A quadcopter's 8.4 g camera, 20 mm wide, hangs between two side plates 2.5 mm thick and 22 mm apart inside; this piece joins it to the left plate, keeps out vibration of about 550 Hz and lets the pilot set the tilt by hand from level to 35 degrees up. With the lower of the camera's two M2 screws as pivot and datum, the upper is 6 mm away, straight above when level, and moves toward the tail as the camera looks up; the plate's window is an oblong 21.5 x 13 mm, centred 4.4 mm behind and 0.4 mm above the pivot and sloping 28 degrees down toward the tail. The screw heads are 3.5 mm across and 1.3 mm high and shouldn't stand proud of the plate. The setting must hold in a hard landing, about 1.1 N on this side; 300 a year.

Vibration has to meet something soft between plate and camera, so the whole joint is one block of EPDM, compression-moulded in a simple two-part tool.

The block is 0.3 mm larger a side than the window, so it squeezes in without glue. A flange 1 mm thick fills the gap between plate and camera and stops it from passing outward.

A round hole takes the pivot screw. The upper screw runs in an arc of 6 mm radius over 35 degrees, whose ends are the stops of the tilt.

Both heads sit in a recess 0.9 mm deep. Tightening squeezes the 2.6 mm of rubber beneath by a further 0.6 mm; that friction holds the setting, and the heads end 0.2 mm below the plate's face. How well it holds in a landing has to be tested.

A slot of 5 x 1.6 mm through the rear half softens the mount. Whether that is soft enough is still open: the rubber lessens vibration of 550 Hz only if the camera's own frequency on it is below 550 / 1.41 = 390 Hz, which for 8.4 g means less than 50 N/mm, or 25 N/mm a side. EPDM of a common 60 Shore A may well be stiffer, so the first blocks should be moulded softer, at about 40 Shore A, and tested under the camera before the hardness is fixed; the same blocks serve for the landing test.

The model, in FreeCAD:

```python
"""Left camera insert. The camera's soft mount, about its pivot, flange down; for the left side."""

import math

import FreeCAD as App
import Part
from FreeCAD import Vector

M2_CLEAR = 2.2
BUTTON_HEAD = 3.5
SLIT_W = 1.6
CAMERA_W = 20
CAGE_W, CHEEK_T = 22, 2.5
PIVOT_X, PIVOT_Z, CAMERA_SCREW_PITCH = -62.5, 22.5, 6
TILT, TILT_MAX = 28, 35
INSERT_X, INSERT_Z, INSERT_L, INSERT_W, INSERT_LIP, INSERT_SINK = -58.1, 22.9, 21.5, 13, 1, 0.9
INSERT_SQUEEZE = 0.3

flange_t = (CAGE_W - CAMERA_W) / 2
height = flange_t + CHEEK_T


def polar(radius, angle):
    a = math.radians(angle)
    return Vector(radius * math.cos(a), radius * math.sin(a), 0)


def slot(center, length, width, amount):
    """A straight slot of this overall length, tilted about its centre, from z = 0 up."""
    x, r = (length - width) / 2, width / 2
    wire = Part.Wire([
        Part.LineSegment(Vector(-x, -r, 0), Vector(x, -r, 0)).toShape(),
        Part.Arc(Vector(x, -r, 0), Vector(x + r, 0, 0), Vector(x, r, 0)).toShape(),
        Part.LineSegment(Vector(x, r, 0), Vector(-x, r, 0)).toShape(),
        Part.Arc(Vector(-x, r, 0), Vector(-x - r, 0, 0), Vector(-x, -r, 0)).toShape(),
    ])
    solid = Part.Face(wire).extrude(Vector(0, 0, amount))
    solid.Placement = App.Placement(center, App.Rotation(Vector(0, 0, 1), -TILT))
    return solid


def swing_slot(width, depth):
    """The camera screw's way about the pivot, from the top down."""
    start, end = 90 - TILT_MAX, 90
    middle = (start + end) / 2
    r = width / 2
    inner, outer = CAMERA_SCREW_PITCH - r, CAMERA_SCREW_PITCH + r
    start_tip = polar(CAMERA_SCREW_PITCH, start) + polar(r, start - 90)
    end_tip = polar(CAMERA_SCREW_PITCH, end) + polar(r, end + 90)
    wire = Part.Wire([
        Part.Arc(polar(outer, start), polar(outer, middle), polar(outer, end)).toShape(),
        Part.Arc(polar(outer, end), end_tip, polar(inner, end)).toShape(),
        Part.Arc(polar(inner, end), polar(inner, middle), polar(inner, start)).toShape(),
        Part.Arc(polar(inner, start), start_tip, polar(outer, start)).toShape(),
    ])
    wire.translate(Vector(0, 0, height - depth))
    return Part.Face(wire).extrude(Vector(0, 0, depth))


center = Vector(INSERT_X - PIVOT_X, INSERT_Z - PIVOT_Z, 0)
flange, plug = [
    slot(center, INSERT_L + grow, INSERT_W + grow, amount)
    for grow, amount in ((2 * INSERT_LIP, flange_t), (2 * INSERT_SQUEEZE, height))
]
mount = flange.fuse(plug).removeSplitter()

for width, depth in ((M2_CLEAR, height), (BUTTON_HEAD + 0.4, INSERT_SINK)):
    mount = mount.cut(Part.makeCylinder(width / 2, depth, Vector(0, 0, height - depth)))
    mount = mount.cut(swing_slot(width, depth))  # its ends are the stops of the tilt

mount = mount.cut(slot(Vector(6.8, -0.3, 0), 5, SLIT_W, height))  # softens the mount

result = mount.removeSplitter()
Part.show(result)
```
